Design the right-hand skirt of a delivery robot's base. Datum: the robot's centre at floor level, x right, y rearward. The skirt spans z 36 to 256 and meets flush front and rear panels that end at x = 101, with a 1 mm seam. They share one outline: half-width 245, half-depth 240, all faces bulged to R1000, corners R85, and a 45° shoulder inward above z = 248.

Two range sensors with 10.3 mm necks look out along y, front and rear, at x = 130, z = 121. A brake-release knob with a 12 mm barrel stands square to the rear face at x = 150, z = 205. Inside, castors sweep R63 about (155, 155) and (155, −151), and the tyre reaches x = 225. Trolleys and shoes will knock it, and it is wiped with disinfectant. 200 a year.

It is a large, smooth shell at a volume that will not pay for an injection mould, so I vacuum form it from black ABS, whose colour goes right through and hides scuffs.

The skirt is one piece from seam to seam, which keeps joints away from the corners that get hit. It can be drawn sideways: the R1000 bulge leans its front and rear faces by at least 5.8° beyond x = 102, and the shoulder by at least 4°. No draft has to be added to the outline.

A 3 mm wall leaves about 5 mm to the castors' sweep at the corners. The crease under the shoulder is blended at 8 mm. Sensor holes are 10.5 mm and the knob's is 12.5 mm, drilled after forming. I put no screws through the face; ribs cemented inside will carry it. Resistance of the ABS to the disinfectant is to be tested.

CAD program (FreeCAD, mm):

```python
"""Side skirt, about the robot's centre; z = 0 is its lower edge, 36 above the floor."""

import math
import FreeCAD as App
import Part
from FreeCAD import Vector

HALF_W, HALF_D, BULGE, CORNER = 245, 240, 1000, 85
WALL = 3  # formed skins
CREASE_R, SHOULDER_RUN = 8, 24  # blend into the 45 degree shoulder, and its untrimmed width
SEAM, TRIM = 1, 0.2  # between skins, and at their trimmed upper and lower edges
SKIRT_Z, SKIRT_CREASE, SKIRT_TOP = 36, 248, 256
PANEL_HALF = 101  # front and rear panels of the skirt
RANGER_X, RANGER_Z, RANGER_D = 130, 121, 10
RELEASE_X = 150
RELEASE_Z = 205
RELEASE_D = 12
FAR = 1200


def block(xs, ys, zs):
    """A box between the given limits."""
    return Part.makeBox(*(abs(b - a) for a, b in (xs, ys, zs)), Vector(min(xs), min(ys), min(zs)))


REAR = Vector(0, 1, 0)


def plan(offset=0):
    """The bulged outline with rounded corners, at z = 0."""
    side = Vector(HALF_W - BULGE, 0, 0)  # centres of the right and rear bulges
    rear = Vector(0, HALF_D - BULGE, 0)
    between = rear - side
    reach = BULGE - CORNER
    across = Vector(-between.y, between.x, 0).normalize()
    corner = (side + rear) * 0.5 + across * math.sqrt(reach**2 - (between.Length / 2) ** 2)

    # ends and middle of the corner's arc
    a = side + (corner - side) * ((BULGE + offset) / reach)
    b = rear + (corner - rear) * ((BULGE + offset) / reach)
    m = corner + (a + b - corner * 2).normalize() * (CORNER + offset)

    edges = []
    for s in (1, -1):
        for points in (
            (Vector(a.x, -a.y, 0), Vector(HALF_W + offset, 0, 0), a),
            (a, m, b),
            (b, Vector(0, HALF_D + offset, 0), Vector(-b.x, b.y, 0)),
            (Vector(-b.x, b.y, 0), Vector(-m.x, m.y, 0), Vector(-a.x, a.y, 0)),
        ):
            edges.append(Part.Arc(*(p * s for p in points)).toShape())
    return Part.Face(Part.Wire(edges))


def edges_at(shape, z):
    """The level edges at a height."""
    return [e for e in shape.Edges if all(abs(v.Z - z) < 0.01 for v in e.Vertexes)]


def drum(offset, crease):
    """The plan as a solid that turns in at 45 degrees above the crease."""
    bend = crease + offset * math.tan(math.pi / 8)
    top = bend + SHOULDER_RUN
    body = plan(offset).translated(Vector(0, 0, -60)).extrude(Vector(0, 0, 60 + top))
    body = body.makeChamfer(SHOULDER_RUN, edges_at(body, top))
    return body.makeFillet(CREASE_R + offset, edges_at(body, bend))


def skin(crease, xs, ys, top):
    """The part of the formed skin within the limits, from z = 0 up."""
    outer = drum(0, crease).common(block(xs, ys, (TRIM, top - TRIM)))
    return outer.cut(drum(-WALL, crease))


skirt = skin(SKIRT_CREASE - SKIRT_Z, (PANEL_HALF + SEAM, FAR), (-FAR, FAR), SKIRT_TOP - SKIRT_Z)

ranger = Part.makeCylinder(
    (RANGER_D + 0.5) / 2, 2 * FAR, Vector(RANGER_X, -FAR, RANGER_Z - SKIRT_Z), REAR
)
skirt = skirt.cut(ranger)

# square to the rear's bulge
angle = math.asin(RELEASE_X / BULGE)
out = Vector(math.sin(angle), math.cos(angle), 0)
at = Vector(0, HALF_D - BULGE, RELEASE_Z - SKIRT_Z) + out * BULGE
release = Part.makeCylinder((RELEASE_D + 0.5) / 2, 2 * WALL, at, out * -1)
skirt = skirt.cut(release)

result = skirt
Part.show(result)
```
